- Carries a laser scanner at a robot's front and hides its cables.
- Datum: the column's rear face, on the centre line at deck level; x forward, y across, z up.
- Scanner: 3.7 kg, 168 wide, 198 high, foot at z = 270. Its back is at x = 3, with M6 threads at y = ±66, z = 328 and 415.
- A shelf under the scanner fits between the column's sides. It has M5 threads facing outward at x = 71 and 103, z = 191.
- Foot: a 5 mm plate, x = 3 to 117, y = ±81, is welded in.
- Front plate: 168 × 270, rear face at x = 120, screwed with M4 at y = ±68, z = 14 and 248. Lamp and microphone sit in its middle.
- Load: 150 N from any side at the scanner's top.
- Rain. 60 a year.

Back, sides and front edges can be one folded sheet, so there are no long welds to distort it. At 60 a year, laser and brake suit it without tools. The sheet is 3 mm 5052, in black powder.

The column is a channel 168 mm wide and 120 mm deep. A shove at the scanner's top puts 150 N × 0.468 m = 70 N m on its foot. The flats of the two sides alone would see about 6 MPa, so the thickness serves pressed-in nuts and knocks rather than strength.

The back runs on above the sides to z = 440 and takes the scanner's four screws. By itself this tongue would bend fore and aft, which is why the sides also hold the shelf under the scanner's foot.

Returns of 28 mm turn inward at the front. They stiffen the open edge, hold pressed-in M4 nuts for the front plate, and leave 112 mm open for lamp, microphone and hands.

CAD program (CadQuery, mm):

```python
"""Column. Back and sides of the scanner column; the back runs on up behind the scanner.
Drawn in the robot's place: the brief's datum lies at x = 262, y = 0, z = 420 here."""

import cadquery as cq

CLEAR = {2.5: 2.9, 3: 3.4, 4: 4.5, 5: 5.5, 6: 6.6, 8: 9}  # ISO 273 clearance holes
CLINCH_HOLE = {3: 4.2, 4: 5.4, 5: 6.4, 6: 8.7}  # self-clinching nuts and standoffs
SHEET = 3
BEND_R = {SHEET: 4}
DECK_Z = 420
COLUMN_X, COLUMN_W, COLUMN_TOP, COLUMN_BACK_TOP, RETURN_W = (262, 385), 84, 690, 860, 28
FACE_SCREW_Y, FACE_SCREW_Z, SHELF_SCREW_X, SHELF_SCREW_Z = 68, (434, 668), (333, 365), 611
SCANNER_SCREW_Y = 66
SCANNER_SCREW_Z = (748, 835)

SIDES = (1, -1)
FACE_SCREWS = [(s * FACE_SCREW_Y, z) for z in FACE_SCREW_Z for s in SIDES]
SHELF_SCREWS = [(x, SHELF_SCREW_Z) for x in SHELF_SCREW_X]
SCANNER_SCREWS = [(s * SCANNER_SCREW_Y, z) for z in SCANNER_SCREW_Z for s in SIDES]

back, height = BEND_R[SHEET] + SHEET, COLUMN_TOP - DECK_Z
depth = COLUMN_X[1] - SHEET - COLUMN_X[0]

# back, sides and front returns, bent from one sheet
column = (
    cq.Workplane("XY", origin=(COLUMN_X[0], 0, DECK_Z))
    .box(depth, 2 * COLUMN_W, height, centered=(False, True, False))
    .edges("|Z")
    .fillet(back)
    .faces("<Z or >Z")
    .shell(-SHEET)
)
opening = cq.Workplane("XY", origin=(COLUMN_X[0] + depth / 2, 0, DECK_Z)).box(
    depth, 2 * (COLUMN_W - RETURN_W), height, centered=(False, True, False)
)
column = column.cut(opening)

# the back, up behind the scanner
back_plate = (
    cq.Workplane("XY", origin=(COLUMN_X[0], 0, DECK_Z))
    .box(SHEET, 2 * (COLUMN_W - back), COLUMN_BACK_TOP - DECK_Z, centered=(False, True, False))
    .edges("|X and >Z")
    .chamfer(8)
)
column = column.union(back_plate)

# screw holes
face_holes = (
    cq.Workplane("YZ", origin=(COLUMN_X[1], 0, 0))
    .pushPoints(FACE_SCREWS)
    .circle(CLINCH_HOLE[4] / 2)
    .extrude(-8)
)
shelf_holes = (
    cq.Workplane("XZ")
    .pushPoints(SHELF_SCREWS)
    .circle(CLEAR[5] / 2)
    .extrude(COLUMN_W, both=True)
)
scanner_holes = (
    cq.Workplane("YZ", origin=(COLUMN_X[0], 0, 0))
    .pushPoints(SCANNER_SCREWS)
    .circle(CLEAR[6] / 2)
    .extrude(SHEET)
)

result = column.cut(face_holes).cut(shelf_holes).cut(scanner_holes)
```
